A water heater's coil has flat layers of pipe stacked over the flame. This length makes two of them.

Datum: the heater's axis, with z = 0 at the lower joint.

- It continues steel pipe of 21.3 × 2.6 mm, joined end to end. Lower joint: x = 36.6, y = 0, z = 0. Upper joint: x = −36.6, y = 0, z = 50. The pipe runs along y at both, and a welding torch must get round them.
- The layers below and above have their pipe axes at z = −12.5 and 62.5, and leave their middles open.
- A strap 28 mm wide stands on the −y side, its inner face 165.65 mm from the axis; it carries this part. Three more like it, as far from the axis, stand on the +x, +y and −x sides.

Inside is water at 138 bar, outside flue gas of several hundred degrees that must pass between the turns. Fit in as much surface as you can. Pipe comes in 6 m lengths; the bender makes radii from 50 mm and needs 32 mm of straight between bends. 2,000 a year.

Both joints lie near the axis, so the pipe winds outwards in one layer, steps up, and winds inwards in the next. It is one piece of S235 pipe, bent, with no weld inside it. At 138 bar the hoop stress is 13.8 × 18.7/5.2 = 50 MPa, and an estimated 65 MPa where the 50 mm bends thin the wall.

The bender cannot make a true spiral with straights in it, so each layer is made of half turns joined by 32 mm straights along y. The radii grow from 50 mm at the joints to 139 mm at the step between the layers. That outermost turn just touches the strap, where it is welded.

The layers lie at z = 12.5 and 37.5, and neighbouring turns are 25 mm apart, so the gas finds gaps of 3.7 mm; they narrow to under 2 mm only where the pipe steps between layers. Fifteen half turns and their straights use 5.0 m of pipe, within the 6 m length, and give π × 0.0213 × 5.04 = 0.34 m².

The ends stay 20 mm clear of the nearest turn, with the open eye on the other side for the torch.

CAD program (OpenSCAD, mm):

```openscad
/*
Lower pancake.

The origin is on the heater's axis, 371 mm below the lower joint, and the part is turned 24 degrees about that axis from the brief's x and y.
*/

$fn = 96;
SIDES = $fn / 2;  // facets round the pipe
STEPS = $fn * 3 / 4;  // facets along a half turn

// one water path: a helix round the flame, then five pancakes over it
PIPE_D = 21.3;
PIPE_WALL = 2.6;
COIL_R = 155;
COIL_PITCH = 25;
COIL_Z = 37;
HELIX = [[180, 2030], [2170, 4020], [4160, 4810]];  // the angles between which each of three 6 m pipes is wound
BEND_R = 50;
STRAIGHT = 32;  // the bender needs that straight between two bends
STRAPS = [-66, 24, 114, 204];

PANCAKE_Z = COIL_Z + COIL_PITCH * (HELIX[2][1] - HELIX[0][0]) / 360;
PANCAKE_R = sqrt(pow(COIL_R - STRAIGHT / 2, 2) - pow(COIL_PITCH / 2, 2));
INWARD = [for (k = [0:6]) (k % 2 == 0 ? -1 : 1) * (PANCAKE_R - k * COIL_PITCH / 2)];  // x of a pancake's straights
EYE_X = 2 * BEND_R + INWARD[6];

// 1 or -1: the way round in which a pancake is wound
function hand(k) = floor(k / 2) % 2 == 0 ? 1 : -1;

// The straights of a pancake as [x, z], in the order of flow: even ones wind in, odd ones out.
function layer(k) = [
    for (i = [0:6])
        [hand(k) * INWARD[k % 2 == 0 ? i : 6 - i], PANCAKE_Z + k * COIL_PITCH]
];

// The straight in the open eye above a pancake, where the next pipe is welded on.
function eye(k) = [[hand(k) * EYE_X, PANCAKE_Z + k * COIL_PITCH + COIL_PITCH / 2]];

// An open end of the pipe, at y = 0, as [point, direction].
function end(row) = [[row[0], 0, row[1]], [0, sign(row[0]), 0]];

// A half turn from one straight to the next, as a list of [point, direction].
function half_turn(from, to) =
    let (
        side = sign(from[0]),
        middle = (from + to) / 2,
        r = norm(to - from) / 2,
        across = (to - from) / (2 * r)
    )
    [
        for (i = [0:STEPS])
            let (a = 180 * i / STEPS)
            [
                [middle[0] - r * cos(a) * across[0],
                 side * (STRAIGHT / 2 + r * sin(a)),
                 middle[1] - r * cos(a) * across[1]],
                [sin(a) * across[0], side * cos(a), sin(a) * across[1]]
            ]
    ];

// Straights along y, joined by half turns, from y = 0 to y = 0.
function spiral(rows) = [
    end(rows[0]),
    for (i = [0:len(rows) - 2]) each half_turn(rows[i], rows[i + 1]),
    end(rows[len(rows) - 1])
];

// The points of a circle square to the path.
function ring(station, r) =
    let (
        level = cross([0, 0, 1], station[1]),
        u = level / norm(level),
        v = cross(station[1], u)
    )
    [
        for (j = [0:SIDES - 1])
            let (a = 360 * j / SIDES)
            station[0] + r * (cos(a) * u + sin(a) * v)
    ];

// A pipe along a path: its skin runs out along the outside and back through the bore.
module pipe(path, d, wall) {
    n = len(path);
    points = [
        for (i = [0:n - 1]) each ring(path[i], d / 2),
        for (i = [n - 1:-1:0]) each ring(path[i], d / 2 - wall)
    ];
    faces = [
        for (i = [0:2 * n - 1], j = [0:SIDES - 1])
            let (
                here = i * SIDES,
                next = (i + 1) % (2 * n) * SIDES,
                k = (j + 1) % SIDES
            )
            each [
                [here + j, next + j, next + k],
                [here + j, next + k, here + k]
            ]
    ];
    polyhedron(points = points, faces = faces, convexity = 20);
}

rows = concat(eye(0), layer(1), layer(2), eye(2));

rotate(STRAPS[1])  // brings the outermost turn to its strap, at -66 degrees
    pipe(spiral(rows), PIPE_D, PIPE_WALL);
```
